- The backbone of one half of a tiller's rotor; it carries three blade flanges.
- Datum: the inner end face.
- Inner end: a socket with a 63.9 mm spigot, 18 long. Outer end, at 450 mm: a stub with the same diameter, 15 long. Both must run true to each other.
- Flanges: 8 mm thick, bore 75.2 mm, their middles at 28, 213 and 398 mm.
- The nearest blade bolts, M12, lie 65 mm from the axis and need a socket wrench.
- Loads: 500 N m of torque; 6 kN across the middle when the lift props the machine up on its rotor. Supports are 550 mm apart.
- Buried in wet, stony soil.
- 400 a year.

Bending is the main load. 6 kN in the middle of 550 mm makes 0.83 kN m. A tube of 75 × 6 mm answers with 40 MPa, and 500 N m of torque adds 12 MPa of shear. That leaves S355 plenty for shocks and for the flange welds.

The 75 mm outside leaves 27 mm between tube and bolt centre, enough for a socket wrench.

A drawn tube's bore is not true enough to line up two bearings. So both ends are faced and bored to 64 mm, 30 mm deep, while the outside stays as bought. The spigots enter with 0.1 mm of play, and 5.5 mm of wall remains over them.

The tube is 450 mm long and has no other features; the flanges slide on and are spaced by the welding jig. With their bore of 75.2 mm not every tube will enter: a drawn tube of this size may measure 75.35 mm outside, 0.15 mm too much. So the flanges' designer is asked for a bore of 75.5 mm instead, which passes the thickest tube with 0.15 mm to spare. The jig centres them and the welds fill the gap, which is at most 0.43 mm all round, on a tube of 74.65 mm. The tube needs no change for this, and the model below holds only the tube.

The model, in CadQuery:

```python
"""Rotor tube."""

import cadquery as cq

ROTOR_TUBE = (75, 6)
ROTOR_TUBE_Y = (132, 582)
TUBE_SEAT = (64, 30)

TUBE_R, TUBE_BORE, TUBE_L = ROTOR_TUBE[0] / 2, ROTOR_TUBE[0] / 2 - ROTOR_TUBE[1], ROTOR_TUBE_Y[1] - ROTOR_TUBE_Y[0]

result = (
    cq.Workplane("XY")
    .circle(TUBE_R)
    .circle(TUBE_BORE)
    .extrude(TUBE_L)
    .faces(">Z")
    .workplane()
    .hole(*TUBE_SEAT)
    .faces("<Z")
    .workplane()
    .hole(*TUBE_SEAT)
)
```
